The fixed core of a direct-drive drone motor: it holds the windings and the bearings, and stands on the motor housing. Heights are from the arm's axis, on the rotor's axis.

- Housing: top face at 3 mm, with a 34 mm hole. M4 screws come up from below on a 25 mm radius, at 45° and every 90° on, with their tips at 10 mm.
- Bearings, 12 x 28 x 8 mm: one at 7 to 15, one at 30 to 38 with a 1.4 mm wave washer under it. The upper must slide.
- Stator: 36 mm bore, stack from 16 to 34. Its coils reach down to 12.
- The turning magnet ring, 94 mm across, starts at 7.
- Three 4.5 mm leads go down side by side along y, 6 mm apart, centred at x -33, y -17. One rubber bush, made for a 19 x 7 mm slot, holds them in this part and in the housing.
- Thrust is 132 N upward through the lower bearing; torque is 5.1 N m.
- Mist and dust. 1,200 a year.

Nearly every surface is round about one axis, so this is a lathe part, in 6061, which also leads the windings' heat into the housing. The screw holes and the lead slot are milled afterwards.

The lower bearing is pressed in from below, up to a shoulder at 15 mm, so thrust pushes it home rather than out. The upper seat is 28.02 mm, which lets that bearing slide on its wave washer. Between them the bore is 24 mm.

A tube just under 36 mm across takes the stator, which is bonded on and rests on a step at 16 mm. On the bond, 5.1 N m is only about 0.14 MPa.

A 34 mm pilot, 3 mm high, centres the base in the housing. The middle is 10 mm high, which gives the screws 7 mm of thread and stays 2 mm below the coils. The outer rim, 93 mm across and 2.5 mm thick, ends 1.5 mm below the magnet ring. One 19 x 7 mm slot passes all three leads in their rubber bush, which keeps them off its edges.

The part in FreeCAD (millimetres):

```python
"""Stator base."""

import math
import FreeCAD as App
import Part
from FreeCAD import Vector

LEAD_IN = 0.5
POD_TOP = 3
MOTOR_CIRCLE, MOTOR_PILOT = 25, 34
PHASE_AT, PHASE_PITCH, PHASE_SLOT = (-33, -17), 6, 7  # the three phase leads lie side by side
BEARING = (12, 28, 8)  # 6001
BEARING_Z = (7, 30)  # the lower one is pressed in and takes the thrust; the upper one slides on a wave washer, which preloads both with 40 N
WAVE = (23, 27.6, 0.3, 1.4)  # bore, outside, sheet, height as fitted
BASE_RIM, BASE_BOSS, BASE_TUBE = (46.5, 5.5), (30, 10), 36
STATOR_Z = 16
BEARING_PRESS = 0.02
BEARING_SLIDE = 0.02


def sin(angle):
    return math.sin(math.radians(angle))


def cos(angle):
    return math.cos(math.radians(angle))


def polar(r, angle):
    return (r * cos(angle), r * sin(angle))


def turned(points):
    """A round piece from its section (radius, z)."""
    section = Part.makePolygon([Vector(r, 0, z) for r, z in [*points, points[0]]])
    return Part.Face(section).revolve(Vector(0, 0, 0), Vector(0, 0, 1), 360)


def pierce(holes, depth):
    """Cylinders for holes that are given as {diameter: places}."""
    return [Part.makeCylinder(d / 2, depth, Vector(x, y, 0)) for d, places in holes.items() for x, y in places]


MOTOR_SCREWS = [polar(MOTOR_CIRCLE, 45 + 90 * k) for k in range(4)]


def phase_slot(depth):
    x, y = PHASE_AT
    r = PHASE_SLOT / 2
    low, high = y - PHASE_PITCH, y + PHASE_PITCH
    wire = Part.Wire([
        Part.LineSegment(Vector(x + r, low, 0), Vector(x + r, high, 0)).toShape(),
        Part.Arc(Vector(x + r, high, 0), Vector(x, high + r, 0), Vector(x - r, high, 0)).toShape(),
        Part.LineSegment(Vector(x - r, high, 0), Vector(x - r, low, 0)).toShape(),
        Part.Arc(Vector(x - r, low, 0), Vector(x, low - r, 0), Vector(x + r, low, 0)).toShape(),
    ])
    return Part.Face(wire).extrude(Vector(0, 0, depth))


BASE_TOP = BEARING_Z[1] + BEARING[2]
BASE_LAND = 24  # bore between the bearings

seat, land, pilot, tube_r, c = (BEARING[1] - BEARING_PRESS) / 2, BASE_LAND / 2, MOTOR_PILOT / 2 - 0.03, BASE_TUBE / 2 - 0.02, LEAD_IN
(rim, rim_z), (boss, boss_z), low = BASE_RIM, BASE_BOSS, BEARING_Z[0] + BEARING[2]
slide, floor = (BEARING[1] + BEARING_SLIDE) / 2, BEARING_Z[1] - WAVE[3]
base = turned([(seat + c, 0), (pilot - c, 0), (pilot, c), (pilot, POD_TOP), (rim, POD_TOP), (rim, rim_z), (boss, rim_z), (boss, boss_z), (tube_r + 2, boss_z),
               (tube_r + 2, STATOR_Z), (tube_r, STATOR_Z), (tube_r, BASE_TOP - c), (tube_r - c, BASE_TOP), (slide + c, BASE_TOP), (slide, BASE_TOP - c),
               (slide, floor), (land, floor), (land, low), (seat, low), (seat, c)])
base = base.cut([*pierce({4: MOTOR_SCREWS}, boss_z), phase_slot(boss_z)])

result = base
Part.show(result)
```
